This body section of a rotating gripper carries the head's upper bearing and the drive that turns it. Datum: centre of the lower face, z up, y to the back. 1,000 a year.

- Below: 50 mm square plate with a 44.96 mm pilot, 3.5 high; M1.6 screws at (22, −16), (16, 22), (−22, 16), (−16, −22).
- Above: 50 mm square tube seated at z 18.5, register 46.2 mm square, R10, 7.5 deep. M3 screws pass everything at ±21.75.
- Spindle on the axis: 26 mm gear at z 11.5 to 16.5; 27 × 4 mm bearing from z 18, then a 2 mm spring giving 30 N. A 16 mm motor on the spindle continues upward.
- Gearbox at (−13.08, −13.08), face at z 25.5, 8 mm pilot, two M2 screws on a 14 mm circle. Its 13 mm gear meshes below; the gear's set screw faces front at z 21.
- Bracket at z 25.5: M2.5 at (14.25, ±10), 2.5 mm dowels at (14.25, ±6).
- Sensor under z 17: M2 at (±5, 18.2); its lead's plug needs a 6 mm hole between them.
- Peak torque 0.5 N m.

Gear mesh and bearing alignment rest on three bores: the plate's pilot, the bearing seat and the gearbox's pilot. I mill the housing from 6061-T6 bar and cut all three in one set-up.

A 45 mm chamber, 17 mm deep, takes the plate's pilot and the spindle gear. A 14 mm lobe gives the driving gear 0.5 mm all round. Above it stands a deck 8.5 mm thick. The bearing seat goes 7 mm into the deck and leaves a 1.5 mm shoulder for the spring, with a 20.6 mm hole that passes the 16 mm motor. Between seat and gearbox bore, 18.5 − 13.5 − 4 = 1 mm of wall remains.

The deck's upper 7 mm form a 46.05 mm square spigot, which locates the tube with 0.15 mm play. A 3 mm key hole through its front reaches the gear's set screw; the tube later covers it. A 6 mm hole passes the sensor's plug.

The model, in FreeCAD:

```python
"""Front housing. Origin in the middle of its seam with the front plate."""

import math
import FreeCAD as App
import Part
from FreeCAD import Vector

PITCH = {1.6: 0.35, 2: 0.4, 2.5: 0.45, 3: 0.5, 4: 0.7, 12: 1.5}
CLEARANCE = {1.6: 1.8, 2: 2.3, 2.5: 2.8, 3: 3.3, 4: 4.3}
COUNTERBORE = {1.6: 3.3, 2: 4.2, 3: 6, 4: 7.3}
LEAD_IN = 0.3
SLACK = 0.15
PIN_PRESS = 0.02  # off the hole of a pressed pin
MODULE = 0.5
BODY, BODY_R = 50, 2
FRONT_Z = 29.5
BAND_Z = 48
FRONT_L = BAND_Z - FRONT_Z
TIE_PITCH, TIE_D = 43.5, 3  # four long screws draw plate and housings together
REGISTER = 46.2  # across the register in the tube above
REGISTER_R = 10
PLATE_SCREW_AT = (22, 16)
PLATE_THREAD = 4.5
BEARING_D = 27
BEARING_W = 4
REAR_BEARING_Z = 47.5
SPRING_H = 2
CHAMBER_D, CHAMBER_DEPTH, LOBE_D, NECK_HOLE = 45, 17, 14, 20.6
DECK_H = 7  # the spigot that carries drive and bracket
CEILING_Z, DECK_Z = FRONT_Z + CHAMBER_DEPTH, BAND_Z + DECK_H
HEAD_SINK = 2.3  # counterbore of an M2 cap screw
SENSOR_Y = 18.2
SENSOR_PITCH = 10
SENSOR_LEAD_HOLE = 6
SPINDLE_TEETH = 50
DRIVE_TEETH = 24
GEAR_Z = 41
DRIVE_WAY = 225
CENTRES = MODULE * (SPINDLE_TEETH + DRIVE_TEETH) / 2
DRIVE_X, DRIVE_Y = CENTRES * math.cos(math.radians(DRIVE_WAY)), CENTRES * math.sin(math.radians(DRIVE_WAY))
TURN_DRIVE = dict(d=19, box=21, motor=34, pilot=8, holes=14, shaft=4, flat=1.5, out=DECK_Z - GEAR_Z, tail=5.3)
DRIVE_HUB = dict(d=7.4, top=11.5, screw=9.5)
KEY_HOLE, KEY_Z = 3, GEAR_Z + DRIVE_HUB["screw"]  # through the spigot to that screw
BRACKET_X = 11.5
BRACKET_T = 5.5
BRACKET_FOOT_PITCH = 20
BRACKET_DOWEL_PITCH = 12
BRACKET_DOWEL_D = 2.5
BRACKET_DOWEL_L = 6
BRACKET_MIDDLE = BRACKET_X + BRACKET_T / 2
UP, DOWN, BACK = Vector(0, 0, 1), Vector(0, 0, -1), Vector(0, 1, 0)


def corners(x, y=None):
    """The four corners of a pattern x by y."""
    return [(i * x / 2, j * (y or x) / 2) for i, j in ((1, 1), (-1, 1), (-1, -1), (1, -1))]


def polar(r, *angles, about=(0, 0)):
    return [(about[0] + r * math.cos(math.radians(a)), about[1] + r * math.sin(math.radians(a))) for a in angles]


def at_level(z, points):
    return [Vector(x, y, z) for x, y in points]


def hole(start, way, d, depth, lead=0):
    """Cutters for a hole that starts at this point and runs along way."""
    cutters = [Part.makeCylinder(d / 2, depth, start, way)]
    if lead:
        cutters.append(Part.makeCone(d / 2 + lead, d / 2, lead, start, way))
    return cutters


def core_depth(d, depth):
    """How deep the tap drill goes for a blind thread."""
    return round(depth + 1.5 * PITCH[d] + 0.1, 1)


def tapped(start, way, d, depth):
    return hole(start, way, d, depth) + hole(start, way, d - PITCH[d], core_depth(d, depth))


def dowel_hole(start, way, d, depth, play=0):
    """Reamed, with the drill's run-on under it."""
    return hole(start, way, d + play, depth, LEAD_IN) + hole(start, way, d - 0.2, depth + 0.6)


def counterbored(start, way, d, depth, sink):
    return hole(start, way, CLEARANCE[d], depth) + hole(start, way, COUNTERBORE[d], sink)


def square(width, radius, height):
    """A square block on z = 0 with rounded upright edges."""
    block = Part.makeBox(width, width, height, Vector(-width / 2, -width / 2, 0))
    return block.makeFillet(radius, [e for e in block.Edges if e.BoundBox.ZLength > height / 2])


TIES = corners(TIE_PITCH)
DRIVE_SCREWS = polar(TURN_DRIVE["holes"] / 2, DRIVE_WAY - 90, DRIVE_WAY + 90, about=(DRIVE_X, DRIVE_Y))
SENSOR_SCREWS = [(s * SENSOR_PITCH / 2, SENSOR_Y) for s in (-1, 1)]
BRACKET_SCREWS, BRACKET_DOWELS = ([(BRACKET_MIDDLE, s * pitch / 2) for s in (-1, 1)] for pitch in (BRACKET_FOOT_PITCH, BRACKET_DOWEL_PITCH))
PLATE_SCREWS = [polar(PLATE_SCREW_AT[1], way - 90, about=polar(PLATE_SCREW_AT[0], way)[0])[0] for way in range(0, 360, 90)]

top = FRONT_L + DECK_H
deck = square(REGISTER - SLACK, REGISTER_R, top)
deck = deck.makeChamfer(LEAD_IN, [e for e in deck.Edges if e.CenterOfMass.z > top - 0.01])
part = square(BODY, BODY_R, FRONT_L).fuse(deck).removeSplitter()

cutters = hole(Vector(0, 0, 0), UP, CHAMBER_D, CHAMBER_DEPTH, LEAD_IN)
cutters += hole(Vector(0, 0, 0), UP, NECK_HOLE, top)
cutters += hole(Vector(0, 0, CHAMBER_DEPTH), UP, BEARING_D, REAR_BEARING_Z + BEARING_W + SPRING_H - CEILING_Z, LEAD_IN)
cutters += hole(Vector(DRIVE_X, DRIVE_Y, 0), UP, LOBE_D, CHAMBER_DEPTH)  # for the driving gear
cutters += hole(Vector(DRIVE_X, -BODY / 2, KEY_Z - FRONT_Z), BACK, KEY_HOLE, BODY / 2 + DRIVE_Y)
for p in at_level(0, PLATE_SCREWS):
    cutters += tapped(p, UP, 1.6, PLATE_THREAD)
cutters += hole(Vector(DRIVE_X, DRIVE_Y, top), DOWN, TURN_DRIVE["pilot"], top, LEAD_IN)
for p in at_level(CHAMBER_DEPTH, DRIVE_SCREWS):
    cutters += counterbored(p, UP, 2, top, HEAD_SINK)
for p in at_level(FRONT_L, TIES):
    cutters += hole(p, DOWN, CLEARANCE[TIE_D], FRONT_L)
for p in at_level(top, BRACKET_SCREWS):
    cutters += hole(p, DOWN, CLEARANCE[2.5], top)
for p in at_level(top, BRACKET_DOWELS):
    cutters += dowel_hole(p, DOWN, BRACKET_DOWEL_D, BRACKET_DOWEL_L / 2, -PIN_PRESS)
for p in at_level(top, SENSOR_SCREWS):
    cutters += hole(p, DOWN, 2, top)  # M2
cutters += hole(Vector(0, SENSOR_Y, top), DOWN, SENSOR_LEAD_HOLE, top, LEAD_IN)

for cutter in cutters:
    part = part.cut(cutter)

result = part.removeSplitter()
Part.show(result)
```
